A horizontal arm carries a plating sample ahead of a plastic slider. This part joins the two. Datum: the slider's top face, on the axis of its seat.
- Seat in the slider: 13 mm bore, 21 mm deep. An M4 screw comes through the slider from the front, 12 mm down
- Arm: flat bar on edge, 4 mm thick and 12 mm high, mid-plane on the seat's axis, centre 8 mm up, with a 4.5 mm hole there
- The user takes the arm off by hand, by one M4 thumb screw from the side: 8 mm of thread under a collar 9 mm across and 7 mm long, then an 11 mm head
- Worst load: 65 N down, 126 mm out along the arm, without lasting bend
- Repeated knocks must not let the arm droop
- Acid splashes; the slider is 25 mm deep
- 60 a year

The load makes 65 × 126 = 8.2 N m. One thumb screw can't hold that by friction, so the arm lies in a channel and its edges bear on two lips. The screw only clamps it to the channel's floor.

The post is 16 mm across, and each lip carries about 8200 / 10.7 = 770 N over half its length. The upper lip is 3.5 mm thick and sees roughly 100 MPa. The lower one is only 2 mm, because the arm sits low, but the slider and the wide spigot back it from below.

The spigot is 12.95 mm by 20 mm and presses the plastic with at most 6 × 8200 / (13 × 20²) = 9.5 MPa. A cross thread takes the screw from the front.

I turn the post from 316 bar, then mill the channel 12.05 mm high, a close fit on the arm.

303 wouldn't meet the need for acid splashes: the sulphur that makes it cut cleanly also lets acid pit it, first in the threads and under the arm's edges. 316 cuts and taps more slowly, which matters little at 60 a year; it yields at about 205 MPa, still twice the upper lip's stress.

CAD program (build123d, mm):

```python
"""Arm post, of 316 bar against acid splashes. Origin at the shoulder. The lips of the channel take the arm's moment, and the knob clamps it to the channel's floor."""

import math
from build123d import *

LEAD = 0.5  # lead-in of seats and spigots
PLAY = 0.05  # it comes off the spigot, and is added to the channel's height
SLIDER_Z = 194
SLIDER_H = 48
SLIDER_SCREW_Z = 36
POST_D, POST_H = 16, 17.5
POST_SEAT, POST_SPIGOT = 13, 20  # the spigot is wide enough to back the channel's thin lower lip
POST_SPIGOT_D = POST_SEAT - PLAY
POST_Z = SLIDER_Z + SLIDER_H
ARM_Z = 250
ARM_H = 12
ARM_T = 4
UP = (Align.CENTER, Align.CENTER, Align.MIN)
DOWN = (Align.CENTER, Align.CENTER, Align.MAX)


def at(point, way=(0, 0, 1), x=None):
    """A place whose z axis points that way."""
    return Location(Plane(origin=point, x_dir=x, z_dir=way))


def hole(d, depth, lead=0.0, point=180):
    """A hole sunk at each open location, with a lead-in and the angle of its drill's point."""
    r = d / 2
    tip = depth + r * math.tan(math.radians(90 - point / 2))
    mouth = [(r + lead, 0), (r, -lead)] if lead else [(r, 0)]
    section = Wire.make_polygon([(x, 0, z) for x, z in [(0, 0), *mouth, (r, -depth), (0, -tip)]])
    add(Solid.revolve(Face(section), 360, Axis.Z), mode=Mode.SUBTRACT)


def rims(part, *heights):
    """The outermost circular edge at each of these heights."""
    circles = part.edges().filter_by(GeomType.CIRCLE)
    return [circles.filter_by_position(Axis.Z, z - 0.01, z + 0.01).sort_by(SortBy.RADIUS)[-1] for z in heights]


floor = at((0, ARM_T / 2, ARM_Z - POST_Z), (0, -1, 0), (1, 0, 0))
with BuildPart() as post:
    Cylinder(POST_D / 2, POST_H, align=UP)
    Cylinder(POST_SPIGOT_D / 2, POST_SPIGOT, align=DOWN)
    chamfer(rims(post, POST_H, -POST_SPIGOT), LEAD)
    with Locations(floor):
        Box(2 * POST_D, ARM_H + PLAY, POST_D, align=UP, mode=Mode.SUBTRACT)
        hole(4, POST_D)
    with Locations(at((POST_SEAT / 2, 0, SLIDER_SCREW_Z - SLIDER_H), (1, 0, 0))):
        hole(4, POST_SEAT)

result = post.part
```
